The two driven wheels of a light classroom car (under 200 g) need grip on varnished desks and smooth floors. Design the ring that gives it.
- Wheel rim: 58 mm across and 7.6 mm wide, with a ridge round its middle 60.5 mm across and 3 mm wide.
- Rolling diameter once fitted: 64 to 65 mm. This sets the car's height and level.
- The car turns on the spot, so the ring is scrubbed sideways and must stay on the rim.
- A wooden edge of the car lies 6 mm inboard of the ring's middle plane.
- Pupils of ten fit it by hand, without glue, and can replace it.
- It shouldn't mark desks.
- 10,000 a year.

Grip, easy stretching and no glue point to silicone, pressed in a shut mould whose core forms the inside. The cured ring is elastic enough to strip off that core, so the inner groove needs no split tooling.

I mould the bore at 57 mm and the groove at 59.5 mm across, both 1 mm under the rim. Fitted, the ring stays stretched by 1.8%, which holds it and swells its 64 mm outside to about 65 mm. To get it over the 60.5 mm ridge a pupil stretches it by 6%, which is easy by hand.

The groove is 3 mm wide and 1.25 mm deep. It locks on the ridge when the car scrubs round on the spot. That leaves 2.25 mm of rubber over the ridge and 3.5 mm beside it.

The ring is 8 mm wide, so it just covers the rim's edges and stays 2 mm clear of the wood. Its outer shoulders are rounded to 1.2 mm.

The part in build123d (millimetres):

```python
"""Tyre."""

import math
from build123d import *

TYRE_D, TYRE_W, TYRE_SHOULDER = 64, 8, 1.2
TYRE_STRETCH = 1  # the tyre's bore and groove are moulded this much under the rim
RIM_D = 58
RIDGE_D, RIDGE_W = 60.5, 3  # keeps the tyre on the rim
WHEEL_BLEND = 0.6

with BuildPart() as tyre:
    with BuildSketch(Plane.XZ) as section:
        with Locations((TYRE_D / 2, 0)):
            Rectangle((TYRE_D - RIM_D + TYRE_STRETCH) / 2, TYRE_W, align=(Align.MAX, Align.CENTER))
        fillet(section.vertices().group_by(Axis.X)[-1], TYRE_SHOULDER)
        Rectangle(RIDGE_D - TYRE_STRETCH, RIDGE_W, mode=Mode.SUBTRACT)
        fillet(section.vertices().filter_by(lambda v: math.isclose(abs(v.Y), RIDGE_W / 2)), WHEEL_BLEND)
    revolve(axis=Axis.Z)

result = tyre.part
```
